I need the long body that turns round an upright UV-C lamp, carries its mirror and shields the lamp's back when parked.

Datum: the lamp's axis, with the shell's back toward +y.

- Ends: it stands between a foot and an upper hub, both 96 mm discs, 1,545 mm apart. Each is held by three M4 × 16 screws through 5 to 6 mm, at radius 41.5 and at 28, 90 and 152 degrees from +x.
- Mirror: a 0.5 mm sheet of 62 mm inside radius, its middle 25.5 behind the axis, its edges at x = ±44, y = 7. It slides in from one end, must not fall forward, and must be free to grow lengthwise.
- A fixed arm leaves a radius of 57 mm.
- At least 180 degrees stay open for the light.

It is driven at the foot with up to 0.9 N m; the top runs in a free bearing. It gets warm, stands in UV-C and is wiped with disinfectant. It can be touched, so it must be earthed: an earth brush runs on the metal foot, and the foot's screws must carry the current on to the shell. 600 a year.

The same section runs for 1,545 mm, and everything that holds the mirror and screws can be part of it. That makes it an extrusion, in 6063, sawn to length and anodised.

The skin is 1.8 mm thick at 47 mm radius, which leaves 10 mm to the arm. It covers 168 degrees, so 192 stay open.

Three ports of 4 mm radius stand at the screws' places. Each has a 3.3 mm bore, the tap drill for M4, and a slit toward the lamp that keeps the die free of closed holes. Only the ends are tapped, 14 mm deep, and only after anodising: the film insulates, and the screws must bite bare metal to earth the shell through the foot.

Along both edges a lip reaches in to 41 mm. The mirror's edges lie behind the lips, and the two outer ports stand 0.4 mm behind its back. So it slides in, can't fall forward and isn't clamped.

An open section is soft in twist. That is acceptable here, because the top bearing resists with little torque.

CAD program (CadQuery, mm):

```python
"""Shell."""

import math
import cadquery as cq

SHELL_R, SHELL_HALF, SHELL_L = 47, 84, 1545
SHELL_T, PORT_R, PORT_BOSS, PORT_ANGLES, PORT_DEPTH = 1.8, 41.5, 4, (28, 90, 152), 14


def polar(r, angle):
    return r * math.cos(math.radians(angle)), r * math.sin(math.radians(angle))


PORTS = [polar(PORT_R, angle) for angle in PORT_ANGLES]


def extrusion():
    """The extrusion, its back toward +y: a skin, three open screw ports and two lips that keep the liner."""
    first, last = 90 - SHELL_HALF, 90 + SHELL_HALF
    lip_r, skin_r = PORT_R - 0.5, SHELL_R - SHELL_T
    body = (
        cq.Workplane("XY")
        .moveTo(*polar(SHELL_R, first))
        .threePointArc(polar(SHELL_R, 90), polar(SHELL_R, last))
        .lineTo(*polar(lip_r, last))
        .threePointArc(polar(lip_r, last - 1.5), polar(lip_r, last - 3))
        .lineTo(*polar(skin_r, last - 3))
        .threePointArc(polar(skin_r, 90), polar(skin_r, first + 3))
        .lineTo(*polar(lip_r, first + 3))
        .threePointArc(polar(lip_r, first + 1.5), polar(lip_r, first))
        .close()
        .extrude(SHELL_L)
        .edges("|Z")
        .edges("<X or >X")
        .fillet(1.5)
    )

    # one screw port on +x, open toward the axis
    slot = (
        cq.Workplane("XY", origin=(PORT_R, 0, 0))
        .center(-(PORT_BOSS + 1) / 2, 0)
        .rect(PORT_BOSS + 1, 1.6)
        .extrude(SHELL_L)
    )
    port = (
        cq.Workplane("XY", origin=(PORT_R, 0, 0))
        .moveTo(PORT_BOSS + 0.5, PORT_BOSS)
        .lineTo(0, PORT_BOSS)
        .threePointArc((-PORT_BOSS, 0), (0, -PORT_BOSS))
        .lineTo(PORT_BOSS + 0.5, -PORT_BOSS)
        .close()
        .moveTo(0, 0)
        .circle(1.65)
        .extrude(SHELL_L)
        .cut(slot)
    )
    for angle in PORT_ANGLES:
        body = body.union(port.rotate((0, 0, 0), (0, 0, 1), angle))
    return body


# M4
bottom_holes = cq.Workplane("XY").pushPoints(PORTS).circle(2).extrude(PORT_DEPTH)
top_holes = bottom_holes.translate((0, 0, SHELL_L - PORT_DEPTH))

result = extrusion().cut(bottom_holes).cut(top_holes)
```
